- The closed upper end of a spring balancer on a robot arm. It links the balancer's tube to the eye from which the balancer hangs.
- Datum: the eye's flat end face, 64 x 44 mm, positive toward the tube.
- Eye: M20 x 1.5 thread, 25 mm deep, on the axis.
- Tube: 190 mm outside, 178 inside, structural steel, joined for good.
- Inside the tube a piston comes up to +18 mm.
- Pull along the axis: 3.7 to 8.2 kN at every stroke of the arm.
- Oil mist outside, grease inside.
- Yearly need: 800.

The pull enters at a 20 mm thread and leaves at the rim of a 190 mm tube, so the piece is a disc with a stud. I turn both in one from S355, which welds well to the tube; a separate stud would need a joint of its own where the load is most concentrated.

The disc is 12 mm thick. With 8.2 kN at its middle it carries roughly 80 to 110 MPa beside the stud, depending on how firmly the tube holds its rim. A 3 mm step of 177.8 mm centres it in the tube for the weld all round. In all it reaches 15 mm in, and leaves the piston 3 mm.

The disc's rim has a 5 mm x 45 degree bevel on the tube's side, for a weld through the full wall. Disc and tube lie flush, and with only 0.5 mm edge breaks a bead would fuse about half of the 6 mm wall. The disc's bending puts some 320 N mm on each mm of seam, at 3 mm deep 6 x 320 / 3² = 213 MPa at the root, and over half of that comes and goes at every stroke: it would crack. The full wall brings this down to 6 x 320 / 6² = 53 MPa. The bevel leaves a land of 1 mm against the tube's end, which the first run must melt through; the step behind it backs the weld.

The stud's thread is 20 mm long and ends in a 17.5 mm neck, so the disc screws down flat on the eye. The neck carries 8,200 / 240 = 34 MPa.

CAD program (CadQuery, mm):

```python
"""Can head. z = 0 is the stud's free end; the brief's datum, the eye's end face, lies at z = 23."""

import cadquery as cq

LEAD = 0.5  # lead-in chamfer of seats, spigots and shaft ends, and the break of cut edges that a hand meets

CAN_D, CAN_BORE = 190, 178
STUD_D, STUD_LENGTH = 20, 20  # its stud is M20 x 1.5
RELIEF_D, RELIEF_LENGTH = 17.5, 3
DISC_LENGTH = 12
SPIGOT_D, SPIGOT_LENGTH = CAN_BORE - 0.2, 3
WELD_BEVEL = 5  # at 45 degrees, on the disc's rim toward the tube: room for a weld through the tube's full wall

stud, relief, rim, spigot = STUD_D / 2, RELIEF_D / 2, CAN_D / 2, SPIGOT_D / 2
eye_end = STUD_LENGTH + RELIEF_LENGTH
tube_end = eye_end + DISC_LENGTH  # where the tube's end meets the disc's rim
top = tube_end + SPIGOT_LENGTH

result = (
    cq.Workplane("XZ")
    .polyline([
        (0, 0),
        (stud - LEAD, 0),
        (stud, LEAD),
        (stud, STUD_LENGTH),
        (relief, STUD_LENGTH + stud - relief),  # the thread relief slopes at 45 degrees on the thread's side
        (relief, eye_end),
        (rim - LEAD, eye_end),
        (rim, eye_end + LEAD),
        (rim, tube_end - WELD_BEVEL),
        (rim - WELD_BEVEL, tube_end),
        (spigot, tube_end),
        (spigot, top - LEAD),
        (spigot - LEAD, top),
        (0, top),
    ])
    .close()
    .revolve(360, (0, 0, 0), (0, 1, 0))
)
```
